- Closes one end of a row of eight battery cells and keeps it squeezed. Four per module, 16,000 a year.
- Datum: middle of the row; heights from the plate's foot.
- Row: 161 mm wide with its side liners; cells 115.5 high.
- Two steel straps, 25 × 0.6 mm, loop round row and plates, at heights 15.5 to 40.5 and 75.5 to 100.5. An old, swollen row pushes with an estimated 15 kN.
- Floor studs at ±70: 7.1 mm across, 17 high, tapped M5 from above. The plate needs 1.3 mm of play on them, because the row's length varies.
- A hold-down bar lies on top, at 119.5, with M5 screws at ±24. In a shock it pulls each plate up with 2.0 kN.
- Two M6 lifting rods screw in from above at ±37.
- Room: 12 mm from the row to the case wall, strap included.

The plate is a beam: the cells push over its whole width and the straps hold it at its edges. I saw it from a 6061-T6 extrusion that runs upward, so the long screw bores come with the profile and need no deep drilling.

- **Thickness, 10 mm.** Averaged over the height, 15 kN gives 15,000 × 161 / 8 = 302 N m. At the voids that is 302,000 / 1,864 = 162 MPa, against a yield of about 240. With the strap, 1.4 mm is free at the wall while the plate is straight. Under 15 kN it bows out at mid-width by about 5 × 15,000 × 161³ / (384 × 69,000 × 9,960) = 1.2 mm, and the straps' stretch lets each end out by another 0.3 mm. That makes 1.5 mm, so an old, swollen row can touch the wall. The touch is light, as the wall is 1.5 mm sheet and gives.
- **Two voids, 4 × 17 mm.** They lie near mid-width, in the core, and take only 6% of the bending strength there. Toward the straps, where shear is highest, the plate has no such voids.
- **Outer corners, 4 mm radius.** The straps bend round them without a kink.
- **Floor bores.** They are 6.3 mm for the M5 screws and 8.4 mm, 19 deep, over the studs. Both give the 1.3 mm of play.
- **Top threads.** M5 and M6 are tapped 14 mm deep into extruded core holes.

The part in build123d (millimetres):

```python
"""End plate. A hollow extrusion, with its rounded corners toward +x under the straps.

x = 0 is the middle of the plate's thickness, not of the row; y runs across the row from its middle, z up from the plate's foot.
"""

import math
from build123d import *

PITCH = {3: 0.5, 4: 0.7, 5: 0.8, 6: 1, 8: 1.25}
STUD = {3: (5, 6.5, 5), 5: (7.1, 9, 7.5)}
DRAFT = 1
CELL_W = 160
SIDE_LINER_T = 0.5
ROW_W = CELL_W + 2 * SIDE_LINER_T
PLATE_T, PLATE_H, PLATE_WALL = 10, 119.5, 3
PLATE_R, PLATE_EDGE_R, PLATE_VOID_R = 4, 0.5, 1.5
PLATE_VOID_SPAN, PLATE_VOID_L = 20, 17
STACK_BOLT_SPAN = 140
STACK_PLAY = 1.3  # on the span of the floor studs: 0.2 for the straps' length, 0.4 for the studs' template, 0.6 for the straps' stretch
PILOT_D = STUD[5][0] + STACK_PLAY
PILOT_L = 19
DRILL_POINT = 118
PLATE_TAP, LIFTING_SPAN = 14, 74  # M6 for the rods of the lifting frame on which the stack is lowered into the tray
HOLD_SCREW_SPAN = 48
PLATE_PORTS = {5: HOLD_SCREW_SPAN, 6: LIFTING_SPAN}  # thread and span of the pairs in the plate's top
ON_BASE = (Align.CENTER, Align.CENTER, Align.MIN)


def lean(height, angle=DRAFT):
    return height * math.tan(math.radians(angle))


with BuildPart() as plate:
    with BuildSketch() as section:
        Rectangle(PLATE_T, ROW_W)
        fillet(section.vertices().group_by(Axis.X)[-1], PLATE_R)
        fillet(section.vertices().group_by(Axis.X)[0], PLATE_EDGE_R)
        with GridLocations(0, PLATE_VOID_SPAN, 1, 2):
            RectangleRounded(PLATE_T - 2 * PLATE_WALL, PLATE_VOID_L, PLATE_VOID_R, mode=Mode.SUBTRACT)
        with GridLocations(0, STACK_BOLT_SPAN, 1, 2):
            Circle((5 + STACK_PLAY) / 2, mode=Mode.SUBTRACT)
        for d, span in PLATE_PORTS.items():
            with GridLocations(0, span, 1, 2):
                Circle((d - PITCH[d]) / 2, mode=Mode.SUBTRACT)
    extrude(amount=PLATE_H)
    with GridLocations(0, STACK_BOLT_SPAN, 1, 2):
        Hole(PILOT_D / 2, PILOT_L)
        with Locations((0, 0, PILOT_L)):
            Cone(PILOT_D / 2, 0, lean(PILOT_D / 2, 90 - DRILL_POINT / 2), align=ON_BASE, mode=Mode.SUBTRACT)
    for d, span in PLATE_PORTS.items():
        with Locations((0, 0, PLATE_H)), GridLocations(0, span, 1, 2):
            Hole(d / 2, PLATE_TAP)

result = plate.part
```
